A rover carries a water detector that counts neutrons rising from the ground. It needs a mount inside the box; we build two rovers a year. Sizes are from the middle of the mounting plane.

- Four standoffs with M3 threads end in that plane at (±43, ±57) mm, 6.5 mm above the closed floor.
- The detector is 100 × 100 × 34 mm and weighs 400 g. It has four M3 threads in its underside on an 80 mm square.
- As little metal as practical should lie under its middle.
- Its power and USB leads arrive at one end, across the longer pitch of the standoffs.
- There is room for 55 mm to each side and 70 mm to each end.
- Landings reach 15 g.
- The detector should come out together with its mount, from above.

The detector's threads are in its underside and the standoffs lie outside it, so the mount is a plate that reaches past it at both ends. The detector is screwed on from below at the bench. Then four screws, free at the corners, hold the unit in the rover.

I cut the plate from 1.5 mm aluminium 5052-H32 by laser and fold up the two sides. It is 126 mm long. A 60 × 60 mm window opens the middle toward the ground and still leaves nearly 15 mm between its edge and the detector's screw holes.

The side lips are 12 mm high and 100 mm long. They stiffen the plate where the window weakens it, and guard the detector's lower edges with 2.5 mm of air. Over them the tray is 108 mm wide, within the 110 allowed. Both ends stay open for the leads.

At 15 g the detector pulls with 59 N, or 15 N on each M3 screw.

The model, in build123d:

```python
"""Payload tray."""

import math
from build123d import *

POCKET_CORNER = 6
CLEAR = {2: 2.2, 3: 3.4, 4: 4.5}
SHEET = 1.5
BEND_R = 1.5
RELIEF = 1
BOARD_CORNER = 3
SHELVES = {
    "Power board": ((104, 140), (94, 128), [(-116, 85)]),
    "Driver board": ((96, 66), (86, 56), [(0, -150), (0, 150)]),
    "Controller board": ((76, 76), (66, 66), [(112, 10)]),
    "Computer": ((55, 86), (48, 78), [(120, -105)]),
    "Radio": ((60, 90), (52, 82), [(118, 125)]),
    "Battery tray": ((77, 166), (60, 156), [(0, 0)]),
    "Payload tray": ((102, 126), (86, 114), [(-115, -105)]),
}
TRAY_LIP = 12
PAYLOAD_SIZE, PAYLOAD_HOLES, PAYLOAD_WINDOW = (100, 100, 34), 80, 60
CUT = Mode.SUBTRACT


def corners(pitch_x, pitch_y):
    return [(s * pitch_x / 2, t * pitch_y / 2) for s in (-1, 1) for t in (-1, 1)]


def lip_section(start, end, height):
    """A lip turned up from a sheet's edge; the sheet lies left of the way from start to end."""
    along = (Vector(end) - Vector(start)).normalized()
    with BuildSketch(Plane(start, x_dir=(along.Y, -along.X, 0), z_dir=-along), mode=Mode.PRIVATE) as section:
        with Locations((0, SHEET + BEND_R)):
            Circle(BEND_R + SHEET)
            Circle(BEND_R, mode=CUT)
            Rectangle(BEND_R + SHEET, BEND_R + SHEET, align=(Align.MIN, Align.MAX), mode=Mode.INTERSECT)
        with Locations((BEND_R, SHEET + BEND_R)):
            Rectangle(SHEET, height - SHEET - BEND_R, align=Align.MIN)
    return section.sketch


def lipped(flat, lips, height):
    with BuildPart(mode=Mode.PRIVATE) as sheet:
        extrude(flat, amount=SHEET)
        for start, end in lips:
            extrude(lip_section(start, end, height), amount=-math.dist(start, end))
    return sheet.part


PAYLOAD_LIPS = [((s * SHELVES["Payload tray"][0][0] / 2, -s * PAYLOAD_SIZE[1] / 2), (s * SHELVES["Payload tray"][0][0] / 2, s * PAYLOAD_SIZE[1] / 2)) for s in (-1, 1)]


def tray_flat(name, half_width, lip_length):
    """A tray's floor: ears for its four screws, and a short neck out to the bend of each side lip."""
    (width, length), pitch, places = SHELVES[name]
    with BuildSketch(mode=Mode.PRIVATE) as flat:
        RectangleRounded(2 * (half_width - RELIEF), length, BOARD_CORNER)
        Rectangle(2 * half_width, lip_length)
        with Locations(*corners(*pitch)):
            Circle(CLEAR[3] / 2, mode=CUT)
    return flat.sketch


def payload_tray_flat():
    with BuildSketch(mode=Mode.PRIVATE) as flat:
        add(tray_flat("Payload tray", PAYLOAD_LIPS[1][0][0], PAYLOAD_SIZE[1]))
        RectangleRounded(PAYLOAD_WINDOW, PAYLOAD_WINDOW, POCKET_CORNER, mode=CUT)  # the detector counts neutrons from the ground, which pass the closed floor
        with Locations(*corners(PAYLOAD_HOLES, PAYLOAD_HOLES)):
            Circle(CLEAR[3] / 2, mode=CUT)
    return flat.sketch


with BuildPart() as tray:
    add(lipped(payload_tray_flat(), PAYLOAD_LIPS, TRAY_LIP))

result = tray.part
```
